On the deck of a robotic mower, a display window and a block of keys need a common panel face that frames them and covers the plastic between. The datum is the centre of the keys, a block of 14 x 62 mm with the long side across the mower, standing 0.3 mm above the deck; the window, 27 x 56 mm and level with the deck, is centred 29 mm ahead. Deck that is flat within 0.1 mm is available from 27 mm behind the datum to 53 mm ahead, and 48 mm to each side. The panel sees sun, rain and fingers, and 30,000 are needed a year.

A panel that carries no load can be a film, and a steel-rule die cuts it in one stroke from self-adhesive PET. The PET must be a UV-stabilised outdoor grade, since the plain film yellows and turns brittle in the sun. It is 0.5 mm thick and sinks into the deck, so no edge is left for a fingernail to lift.

The outline is 69 x 82 mm. That leaves 8 to 13 mm of film on every side of both openings, enough width for the adhesive to hold in the wet. Corners of 11 mm radius peel less easily than sharp ones.

The openings follow window and keys with a gap of 0.3 and 0.25 mm. The film therefore never rubs on a moving key, and it can be laid by hand without covering the display.

The model, in CadQuery:

```python
"""Keypad film. x runs forward and z up from its underside; the origin lies 140 mm behind the centre of the keys."""

import cadquery as cq

PANEL_X, PANEL_LENGTH, PANEL_WIDTH, FILM = 158, 69, 82, 0.5
WINDOW_X = 169
WINDOW_LENGTH = 27
WINDOW_WIDTH = 56
KEYS_X, KEYS_LENGTH, KEY_PITCH, KEY_COUNT = 140, 14, 15.5, 4


def oblong(length, width, radius, x=0, grow=0.0):
    return (
        cq.Workplane("XY", origin=(x, 0, 0))
        .box(length + 2 * grow, width + 2 * grow, FILM, centered=(True, True, False))
        .edges("|Z")
        .fillet(radius + grow)
    )


def make_keypad_film():
    film = oblong(PANEL_LENGTH, PANEL_WIDTH, 11, PANEL_X)
    window = oblong(WINDOW_LENGTH, WINDOW_WIDTH, 5, WINDOW_X, 0.3)
    keys = oblong(KEYS_LENGTH, KEY_COUNT * KEY_PITCH, 4, KEYS_X, 0.25)
    return film.cut(window).cut(keys)


result = make_keypad_film()
```
